Design the side plate that carries a tilting camera above the circuit boards of a micro racing drone, one on each side, 10,000 a year. With the datum at the craft's centre on the frame plate's top face, it hangs between two propeller guards whose 1 mm walls cross it at 45° about 12.8 mm ahead and behind, each with a slot 4.2 mm high and 3.1 mm wide centred 22.5 mm up; the camera's M2 pivot screw lies 3.2 mm behind and 41.6 mm up, and a second M2 screw, 14.8 mm from it, hangs straight below at level and swings 30° forward. Board screws reach 19 mm up, four 0.6 mm camera wires must get out sideways below the camera, and an upside-down landing brings 10 N down, acting as far as 19.3 mm behind the centre.

Everything here lies in one plane, so a flat plate does it: 1.6 mm glass-epoxy, drilled and routed to outline.

A tab at each end enters a guard's slot. It is 4.28 mm high for a 4.2 mm slot, a light press fit, and chamfered 0.4 mm to start it. The foot stays at 19.6 mm, clear of the board screws, and an arch up to 22.4 mm lets the wires out.

The pivot has a plain 2.2 mm hole. The second screw runs in an arc slot of 14.8 mm radius, whose ends stop the tilt at 0 and 30°. The screws clamp the plate, so friction holds any angle between.

In the worst landing the rear tab carries 10 × (19.3 + 12.8) / 25.6 = 12.5 N. At the slot's lowest point 3.3 mm of plate remains above the arch. Taken alone, that strip sees 12.5 × 9.6 = 120 N mm on 2.9 mm³, or 41 MPa, against about 400 for the laminate.

The part in CadQuery (millimetres):

```python
"""Upright. Lies flat: x runs backward, y up from the plate."""

import math
import cadquery as cq

THREAD_D = 2
CLEAR_D = 2.2
PLATE_T = 1.6
CORNER_R = 0.8
GUARD_Z = 11.3
TAB_SLOT_W, TAB_SLOT_H, TAB_SLOT_RISE = 3.1, 4.2, 11.2
TOWER_T, TOWER_CORNER_R = PLATE_T, 0.55
FRAME_W = 24  # the camera frame, between the uprights
PIVOT_Y = 3.2
PIVOT_Z = 41.6
TILT_MAX = 30
TILT_ARM = 14.8
TAB_GRIP, TAB_LEAD_IN, TAB_SHOULDER = 0.08, 0.4, 11
TAB_H, TAB_Z = TAB_SLOT_H + TAB_GRIP, GUARD_Z + TAB_SLOT_RISE
TAB_TIP = FRAME_W / 2 + (TAB_SLOT_W + TAB_GRIP / 2) / math.sqrt(2)
UPRIGHT_FOOT_Z, UPRIGHT_ARCH_Z, UPRIGHT_TOP_Z = 19.6, 22.4, 46.5
UPRIGHT_FRONT, UPRIGHT_REAR = ((-8.3, 25.6), (-3.5, UPRIGHT_TOP_Z)), ((9.3, 25.6), (7, UPRIGHT_TOP_Z))
UPRIGHT_WINDOW = [(0.3, 40.5), (-4.6, 31.4), (6.5, 29.4)]


def near(body, *points):
    """The body's upright edges that lie nearest to the points."""
    edges = body.edges("|Z")
    return body.newObject([edges.edges(cq.selectors.NearestToPointSelector((*p, TOWER_T / 2))).val() for p in points])


def swing(radius, angle):
    """The point at this radius and angle about the pivot."""
    a = math.radians(angle)
    return PIVOT_Y + radius * math.cos(a), PIVOT_Z + radius * math.sin(a)


under, over = TAB_Z - TAB_H / 2, TAB_Z + TAB_H / 2
tab = [(TAB_SHOULDER, UPRIGHT_FOOT_Z), (TAB_SHOULDER, under), (TAB_TIP, under), (TAB_TIP, over), (TAB_SHOULDER, over), (TAB_SHOULDER, UPRIGHT_REAR[0][1])]
arch = [(-7.5, UPRIGHT_FOOT_Z), (-5, UPRIGHT_ARCH_Z), (5, UPRIGHT_ARCH_Z), (7.5, UPRIGHT_FOOT_Z)]  # lets the camera's lead out
play = math.degrees((CLEAR_D - THREAD_D) / 2 / TILT_ARM)

upright = (
    cq.Workplane("XY")
    .polyline([*arch, *tab, *UPRIGHT_REAR, *reversed(UPRIGHT_FRONT), *[(-x, y) for x, y in reversed(tab)]])
    .close()
    .extrude(TOWER_T)
)
upright = near(upright, UPRIGHT_FRONT[1], UPRIGHT_REAR[1]).fillet(4)
upright = near(upright, UPRIGHT_FRONT[0], UPRIGHT_REAR[0], *arch).fillet(1.8)
upright = near(upright, *[(s * TAB_SHOULDER, y) for s in (1, -1) for y in (under, over)]).fillet(TOWER_CORNER_R)
upright = near(upright, *[(s * TAB_TIP, y) for s in (1, -1) for y in (under, over)]).chamfer(TAB_LEAD_IN)

window = cq.Workplane("XY").polyline(UPRIGHT_WINDOW).close().extrude(TOWER_T).edges("|Z").fillet(CORNER_R)

# its ends are the tilt's stops
start, end = 270 - TILT_MAX + play, 270 - play
middle = (start + end) / 2
inner, outer = TILT_ARM - CLEAR_D / 2, TILT_ARM + CLEAR_D / 2
slot = (
    cq.Workplane("XY")
    .moveTo(*swing(inner, start))
    .threePointArc(swing(inner, middle), swing(inner, end))
    .tangentArcPoint(swing(outer, end), relative=False)
    .threePointArc(swing(outer, middle), swing(outer, start))
    .tangentArcPoint(swing(inner, start), relative=False)
    .close()
    .extrude(TOWER_T)
)

result = (
    upright.cut(window)
    .cut(slot)
    .faces(">Z")
    .workplane(origin=(PIVOT_Y, PIVOT_Z, 0))
    .hole(CLEAR_D)
)
```
